A push-in pipe has to stay in the outlet of a clutch master cylinder and come free for service without damage. Design the piece that holds it.

Zero is the outlet's axis. The plastic socket is 22.5 mm across outside and about 13 mm inside. Two parallel slots cross it, one on each side of the axis. Their floors lie 4.9 mm from the axis, they are 1.5 mm wide there, and they open outward. The plug's 12.8 mm bead passes the slots as it goes in, and its 9.6 mm neck then lies between them.

At 40 bar the fluid acts on a 9.5 mm circle and pushes the plug out with 284 N. The piece must not fall out when the car shakes. Engine bay, salt spray, up to 120 °C. 300,000 a year, one each.

A hairpin of 1.3 mm wire fits both slots as one piece. Its straight legs lie with their centres 5.55 mm from the axis, 0.85 mm inside the bead's edge. The bead spreads them on its way in and they spring back behind it. Straight legs touch the bead along a length, where bowed ones would touch at points.

Each leg carries 142 N over about 7 mm of open bore: 142 × 7 / 8 = 124 N·mm, or about 580 MPa in bending. That calls for spring wire, and the salt for stainless, so it is 301.

Beyond the socket the tips turn inward by 41 degrees, which hooks the clip in place. They then flare outward, so that they ride over the socket when the clip is pushed in. The round bow stands clear on the other side, to pull it out. The clip is bent from tip to tip.

CAD program (FreeCAD, mm):

```python
"""Outlet clip."""

import math

import FreeCAD as App
import Part
from FreeCAD import Vector

SLOT_FLOOR = 4.9
CLIP_WIRE, CLIP_R, CLIP_HOOK, CLIP_FLARE, CLIP_TIP = 1.3, 2.6, 41, 35, 2.6
CLIP_BOW_R, CLIP_BACK, CLIP_FRONT = SLOT_FLOOR + CLIP_WIRE / 2, 12, 10.1  # the legs' straight, from the axis


def clip_path():
    """Half a hairpin: its straight leg crosses the bore behind the plug's bead, hooks in behind the socket and flares at the tip."""
    hook, flare = math.radians(CLIP_HOOK), math.radians(CLIP_FLARE)
    bow_mid = CLIP_BOW_R * math.sqrt(0.5)

    bow_start = Vector(-CLIP_BACK - CLIP_BOW_R, 0, 0)
    leg_start = Vector(-CLIP_BACK, CLIP_BOW_R, 0)
    leg_end = Vector(CLIP_FRONT, CLIP_BOW_R, 0)

    def hook_point(angle):
        return leg_end + Vector(CLIP_R * math.sin(angle), CLIP_R * (math.cos(angle) - 1), 0)

    hook_end = hook_point(hook)

    def flare_point(angle):
        return hook_end + Vector(
            CLIP_R * (math.sin(hook) + math.sin(angle)), CLIP_R * (math.cos(hook) - math.cos(angle)), 0
        )

    flare_end = flare_point(flare)
    tip = flare_end + Vector(CLIP_TIP * math.cos(flare), CLIP_TIP * math.sin(flare), 0)

    curves = [
        Part.Arc(bow_start, Vector(-CLIP_BACK - bow_mid, bow_mid, 0), leg_start),
        Part.LineSegment(leg_start, leg_end),
        Part.Arc(leg_end, hook_point(hook / 2), hook_end),
        Part.Arc(hook_end, flare_point((flare - hook) / 2), flare_end),
        Part.LineSegment(flare_end, tip),
    ]
    return Part.Wire([curve.toShape() for curve in curves])


path = clip_path()
profile = Part.Wire(
    Part.makeCircle(CLIP_WIRE / 2, Vector(-CLIP_BACK - CLIP_BOW_R, 0, 0), Vector(0, -1, 0))
)
clip = path.makePipeShell([profile], True, False)

result = clip.fuse(clip.mirror(Vector(0, 0, 0), Vector(0, 1, 0)))
Part.show(result)
```
